Datum: the landing plane at the rear, with the plunger pulled in; forward is positive.

- Moving core of a 12 V solenoid, 12 mm stroke, 20,000 cycles, -30 to 100 °C.
- Slides in a brass tube of 16.5 mm bore, closed at the rear.
- Pole: a steel cup 8 mm deep, 13.9 mm across its floor, its wall opening 2° a side. A 0.05 mm shim on the floor is the landing.
- Steel nose round the tube from 29 mm forward; flux enters there.
- Front stop at 48 mm, reached after the stroke through a 1 mm buffer, 14 mm across.
- Carries a pressed-in pin: 4.525 mm seat, 11 mm long; 7.6 x 1.5 mm head with a 0.5 mm fillet, its underside at 22.5 mm.
- Return spring, 7.4 mm outside, bears on that head and is 21 mm long when pulled in.
- Landing peak about 3 kN, estimated.
- 50,000 a year.

Soft magnetic steel that machines quickly is what this needs: 11SMnPb30, turned from bar, ground, then hard chromed for wear. At 16.34 mm it has 0.16 mm of play in the tube. The stops fix its length at 35 mm, which leaves 6 mm inside the nose when pulled in.

The rear 9 mm is a slim cone, 12.5 mm at the tip and widening 2° a side like the cup. It stays 0.7 mm from the cup's wall, so only the flat tip lands, on about 62 mm²; 3 kN there is 48 MPa.

An 8 mm pocket, 22.5 mm deep, takes the pin's head and the whole compressed spring. The 4.5 mm pin hole has a countersink that clears the fillet under the head.

Air has to get past as the plunger moves. A groove 3.2 mm wide and 1 mm deep runs along one side, and its floor lies just outside the 14 mm buffer, so it stays open.

The model, in CadQuery:

```python
"""Plunger."""

from math import radians, tan
import cadquery as cq

INCH = 25.4
LEAD_IN = 0.4
TUBE_BORE = 16.5
PIN_SEAT = 4.5
PIN_SINK = 5.6
PLUNGER_D, PLUNGER_L, PLUNGER_EDGE = TUBE_BORE - 0.16, 35, 0.5
CONE_TIP = 12.5
CONE_L = 9
CONE_ANGLE = 2
POCKET_D, POCKET_L, VENT_W, VENT_DEPTH = 8, 22.5, INCH / 8, 1
CONE_D = CONE_TIP + 2 * CONE_L * tan(radians(CONE_ANGLE))


def half_section(points):
    """Half of a round piece's section, as (radius, z)."""
    return cq.Workplane("XZ").polyline(points).close()


plunger = (
    half_section([(0, 0), (CONE_TIP / 2, 0), (CONE_D / 2, CONE_L), (PLUNGER_D / 2, CONE_L + 2 * PLUNGER_EDGE),
                  (PLUNGER_D / 2, PLUNGER_L - PLUNGER_EDGE), (PLUNGER_D / 2 - PLUNGER_EDGE, PLUNGER_L),
                  (0, PLUNGER_L)])
    .revolve(360, (0, 0, 0), (0, 1, 0))
    .faces("<Z").workplane()
    .cboreHole(PIN_SEAT, POCKET_D, POCKET_L)
    .faces("<Z").workplane()
    .cskHole(PIN_SEAT, POCKET_D + 2 * LEAD_IN, 90)
    .faces("<Z").workplane(offset=-POCKET_L)
    .cskHole(PIN_SEAT, PIN_SINK, 90)
)

# air passes along this groove
vent = cq.Workplane("XY", origin=(PLUNGER_D / 2 - VENT_DEPTH, 0, 0)).box(
    2 * VENT_DEPTH, VENT_W, PLUNGER_L, centered=(False, True, False)
)

result = plunger.cut(vent)
```
